Three small dials on a relay's front must be readable yet guarded, and sealable with a 1 mm wire. This piece swings up to uncover them. Heights are below the hinge axis, depths forward of the dial face.
- Hinge axis 4 mm forward. Two ears, 13.7 mm apart, have 1.9 mm holes; their lead-in ramps end 14.6 mm apart.
- Tallest knob: 3.5 mm deep, 14.8 mm down.
- Seal lug: 4.7 mm left of centre, 37.9 mm down, 1.3 mm thick, 4.2 mm high, 5.3 mm long, its 1.5 mm hole 3.4 mm forward.
- Fixed catch at the right: 26.8 mm down, 4 mm wide, its tip 8.05 mm from centre and 2.3 mm forward.
- Room: 17.5 mm wide, 42.8 mm down, 2.2 mm above the axis, 7 mm forward.
- Open at least 150° and stay shut until pulled by a fingernail.
- Indoors, -20 to 60 °C; 200,000 a year.

Reading the dials through it calls for a clear plastic, and the pins and catch wall must bend without cracking. Polycarbonate does both. It is injection moulded in a polished tool parted through the pivots, with one slide for the catch window.

The wall is 1.2 mm and the front bows by about 1 mm. The tallest knob keeps about 1 mm of clearance. Pins of 1.7 mm reach 15.2 mm across their tips, so they spring past the ramps by 0.3 mm per side and then turn in the ears.

A window in the right wall leaves a 1.2 mm sill that snaps behind the catch. The overlap is 0.5 mm, or 0.35 mm after side play.

The cover's lower rear edge lies flat on the dial face, 0.6 mm inside that face's lower edge, so a plain edge would give a fingernail no hold. To the right of the lug's notch this edge therefore has a recess, 8 mm wide, 1 mm deep from the rear and 0.8 mm up into the 1.2 mm wall. The 0.4 mm left above it keeps the cover closed there. The rear half of the tool forms the recess without another slide.

A 1.6 mm notch passes the lug. The front is dished there, so the seal hole stands clear in front of the plastic and the wire holds the cover shut.

CAD program (FreeCAD, mm):

```python
"""Cover, in its place on the relay: x runs to the right from the middle, y to the rear from the front of the rail, z up from the relay's lower end.
The dial face is at y = -60, the hinge axis at y = -64, z = 65.3."""

import math

import FreeCAD as App
import Part
from FreeCAD import Vector

WIDTH = 17.5
HEIGHT = 90
DRAFT = 0.5
PLAY = 0.1
EDGE = 0.3
SIDE, MID = WIDTH / 2, HEIGHT / 2
FACE = -60
NOSE = 45
NOSE_HI = MID + NOSE / 2
HINGE_Y = -64
HINGE_Z = 65.3
COVER_LO = 23.1
COVER_HI = 62.95
COVER_T = 1.2
CROWN = 1
KNUCKLE_R = 2.1
KNUCKLE_X = 6.7
PIVOT_D = 1.7
PIVOT_L = 0.9
LUG_X = -4.7
GAP_W, GAP_TOP, DISH_W, DISH_H, DISH_Y = 1.6, 29.8, 5, 3.6, -62.4
PAD_ZS, PAD_W, PAD_H = (27.4, 32.4), 1.5, 3.6
NIB_Z = 38.5
NIB_W = 4
NIB_L = 3.5
SILL = 1.2
NAIL_X, NAIL_W, NAIL_H, NAIL_DEEP = 2, 8, 0.8, 1


def outline(corners, y, inset=0):
    """A wire at y through square corners (x, z, radius), counterclockwise in x and z, moved inward by inset."""
    bends = []
    for i, (x, z, radius) in enumerate(corners):
        x0, z0, _ = corners[i - 1]
        x1, z1, _ = corners[(i + 1) % len(corners)]
        before = Vector(x - x0, 0, z - z0).normalize()
        after = Vector(x1 - x, 0, z1 - z).normalize()
        # 1 at an outer corner, -1 at an inner one
        turn = before.x * after.z - before.z * after.x
        corner = Vector(x, y, z) + (after - before) * (turn * inset)
        r = radius - turn * inset if radius else 0
        centre = corner + (after - before) * r
        middle = centre + (before - after) * (r * math.sqrt(0.5))
        bends.append((corner - before * r, middle, corner + after * r, r))
    edges = []
    for i, (start, middle, end, r) in enumerate(bends):
        if r:
            edges.append(Part.Arc(start, middle, end).toShape())
        edges.append(Part.LineSegment(end, bends[(i + 1) % len(bends)][0]).toShape())
    return Part.Wire(edges)


def drafted(corners, y, amount, angle=DRAFT):
    """Extrudes an outline from y towards the front, with its walls leaning inward, to leave the mould"""
    inset = abs(amount) * math.tan(math.radians(angle))
    loft = Part.makeLoft([outline(corners, y), outline(corners, y - amount, inset)], True, True)
    faces = []
    for face in loft.Faces:
        # The straight walls are planes, the rounded corners cones
        if len(face.Vertexes) == 4 and not isinstance(face.Surface, Part.Cone):
            points = [v.Point for v in face.OuterWire.OrderedVertexes]
            face = Part.Face(Part.makePolygon(points + points[:1]))
        faces.append(face)
    skin = Part.makeCompound(faces)
    skin.sewShape()
    return Part.makeSolid(skin)


def crown(inset):
    """All that lies behind the cover's crowned front, rounded over the hinge."""
    front = HINGE_Y - KNUCKLE_R + inset
    left, right = Vector(-SIDE - PLAY, front + CROWN, 0), Vector(SIDE + PLAY, front + CROWN, 0)
    arc = Part.Arc(left, Vector(0, front + PLAY / 2, 0), right).toShape()
    back = Part.makePolygon([right, Vector(SIDE + PLAY, FACE, 0), Vector(-SIDE - PLAY, FACE, 0), left])
    block = Part.Face(Part.Wire([arc] + back.Edges)).extrude(Vector(0, 0, HEIGHT))

    r = KNUCKLE_R - inset
    start = Vector(-WIDTH, front, HINGE_Z)
    if inset:
        top = HINGE_Z + r
        middle = Vector(-WIDTH, HINGE_Y - r * math.sqrt(0.5), HINGE_Z + r * math.sqrt(0.5))
        end = Vector(-WIDTH, HINGE_Y, top)
        points = [end]
    else:
        top = COVER_HI - PLAY
        middle = Vector(-WIDTH, HINGE_Y, HINGE_Z + r)
        end = Vector(-WIDTH, HINGE_Y + r, HINGE_Z)
        points = [end, Vector(-WIDTH, HINGE_Y + r, top)]
    points += [Vector(-WIDTH, FACE, top), Vector(-WIDTH, FACE, 0), Vector(-WIDTH, front, 0), start]
    knuckle = Part.Arc(start, middle, end).toShape()
    profile = Part.Face(Part.Wire([knuckle] + Part.makePolygon(points).Edges))
    return block.common(profile.extrude(Vector(2 * WIDTH, 0, 0)))


def cover_hollow():
    inner = SIDE - COVER_T
    dish_x = DISH_W - inner + COVER_T
    nose_x = KNUCKLE_X - COVER_T
    plan = [(dish_x, COVER_LO + COVER_T), (inner, COVER_LO + COVER_T)]
    for z in PAD_ZS:
        plan += [
            (inner, z - PAD_H / 2),
            (inner - PAD_W, z - PAD_H / 2),
            (inner - PAD_W, z + PAD_H / 2),
            (inner, z + PAD_H / 2),
        ]
    plan += [
        (inner, COVER_HI - COVER_T),
        (nose_x, COVER_HI - COVER_T),
        (nose_x, NOSE_HI),
        (-nose_x, NOSE_HI),
        (-nose_x, COVER_HI - COVER_T),
        (-inner, COVER_HI - COVER_T),
        (-inner, GAP_TOP + COVER_T),
        (dish_x, GAP_TOP + COVER_T),
    ]
    return drafted([(x, z, EDGE) for x, z in plan], FACE, 7).common(crown(COVER_T))


inner = SIDE - COVER_T
plan = [
    (-SIDE, COVER_LO, 2 * EDGE),
    (LUG_X - GAP_W / 2, COVER_LO, 0),
    (LUG_X - GAP_W / 2, GAP_TOP, 0),
    (LUG_X + GAP_W / 2, GAP_TOP, 0),
    (LUG_X + GAP_W / 2, COVER_LO, 0),
    (SIDE, COVER_LO, 2 * EDGE),
    (SIDE, COVER_HI, 0),
    (KNUCKLE_X, COVER_HI, 0),
    (KNUCKLE_X, NOSE_HI + 1, 0),
    (-KNUCKLE_X, NOSE_HI + 1, 0),
    (-KNUCKLE_X, COVER_HI, 0),
    (-SIDE, COVER_HI, 0),
]
cover = drafted(plan, HINGE_Y, 5).fuse(drafted(plan, HINGE_Y, -5))
cover = cover.common(crown(0)).removeSplitter()
cover = cover.makeFillet(
    EDGE,
    [e for e in cover.Edges if max(v.Y for v in e.Vertexes) < HINGE_Y - PLAY and e.CenterOfMass.z < MID],
)

pivot_x = KNUCKLE_X + PIVOT_L
pivot = Part.makeCylinder(PIVOT_D / 2, 2 * pivot_x, Vector(-pivot_x, HINGE_Y, HINGE_Z), Vector(1, 0, 0))
pivot = pivot.makeChamfer(EDGE, [e for e in pivot.Edges if isinstance(e.Curve, Part.Circle)])
cover = cover.fuse(pivot).removeSplitter()
cover = cover.cut(cover_hollow())

# Recess for a fingernail in the lower rear edge
nail = [
    (NAIL_X - NAIL_W / 2, COVER_LO - 1, 0),
    (NAIL_X + NAIL_W / 2, COVER_LO - 1, 0),
    (NAIL_X + NAIL_W / 2, COVER_LO + NAIL_H, 0),
    (NAIL_X - NAIL_W / 2, COVER_LO + NAIL_H, 0),
]
cover = cover.cut(drafted(nail, FACE, NAIL_DEEP))

# Dish for the seal wire, window for the catch
dish = [
    (-inner, GAP_TOP - DISH_H, 0),
    (DISH_W - inner, GAP_TOP - DISH_H, 0),
    (DISH_W - inner, GAP_TOP + PLAY / 2, 0),
    (-inner, GAP_TOP + PLAY / 2, 0),
]
cover = cover.cut(drafted(dish, DISH_Y, 5, -DRAFT))
window = Part.makeBox(
    COVER_T + PLAY,
    NIB_L + PLAY - SILL,
    NIB_W + 2 * EDGE,
    Vector(SIDE - COVER_T - PLAY, FACE - NIB_L - PLAY, NIB_Z - NIB_W / 2 - EDGE),
)
cover = cover.cut(window).removeSplitter()

result = cover
Part.show(result)
```
